- Part of an oil cylinder that helps a robot's shoulder carry its arm. The oil always pulls the rod inward.
- Inner end: a piston with a blind M20 × 1.5 hole, 32 mm deep.
- Outer end: an eye with an M20 × 1.5 hole, 27 mm deep.
- Distance between the faces of piston and eye: 390 mm.
- Between them the rod runs through a guide strip, a polyurethane lip seal and a wiper, all made for 28 mm. These are pushed on over the rod's end.
- Pull: 34 kN in normal work, 46.5 kN at the highest oil pressure of 345 bar.
- Motion: 256 mm of stroke, every cycle, in carton dust.
- Make 800 a year.

Since the rod is only ever pulled, buckling doesn't matter; the threaded ends decide. Each thread has a relief beside the shoulder, so that the rod screws home against its neighbour's face. The relief is 16.4 mm across, 211 mm², and is the weakest section: 46.5 kN gives 220 MPa there, and normal work 160. The load repeats every cycle, so I take 42CrMo4.

The threads are 30 and 26 mm long and stop short of the bottoms of their holes.

Seal life depends on the surface. The body is ground centreless to just under 28 mm and hard chromed, so dust that passes the wiper doesn't score it. Both ends of the ground part have a slim bevel, 1.5 mm deep over 4 mm, so the seal's lip slides up instead of being cut.

The part in FreeCAD (millimetres):

```python
"""Piston rod."""

import FreeCAD as App
import Part
from FreeCAD import Vector

SEAL_LEAD = (1.5, 4)  # the bevel that a seal's lip slides up
ROD_RADIUS, ROD_LENGTH, ROD_THREADS = 14, 390, ((20, 1.5, 30), (20, 1.5, 26))  # size, pitch and length at the piston and at the eye
FIT = 0.02  # twice this comes off the rod's radius, so that it slides


def turned(profile):
    """The profile (radius, z), revolved about the Z axis."""
    points = [Vector(r, 0, z) for r, z in profile]
    face = Part.Face(Part.makePolygon(points + points[:1]))
    return face.revolve(Vector(0, 0, 0), Vector(0, 0, 1), 360)


THREAD_RELIEF = (1.8, 5)


def thread_end(d, length, z, direction):
    """The profile of a threaded end, from the rod's face at z out to the tip."""
    root = d / 2 - THREAD_RELIEF[0]
    return [
        (root, z),
        (root, z + direction * THREAD_RELIEF[1]),
        (d / 2, z + direction * THREAD_RELIEF[1]),
        (d / 2, z + direction * (length - THREAD_RELIEF[0])),
        (root, z + direction * length),
        (0, z + direction * length),
    ]


radius, (step, bevel) = ROD_RADIUS - 2 * FIT, SEAL_LEAD
(d0, _, length0), (d1, _, length1) = ROD_THREADS
rod = [(radius - step, 0), (radius, bevel), (radius, ROD_LENGTH - bevel), (radius - step, ROD_LENGTH)]

result = turned(thread_end(d0, length0, 0, -1)[::-1] + rod + thread_end(d1, length1, ROD_LENGTH, 1))
Part.show(result)
```
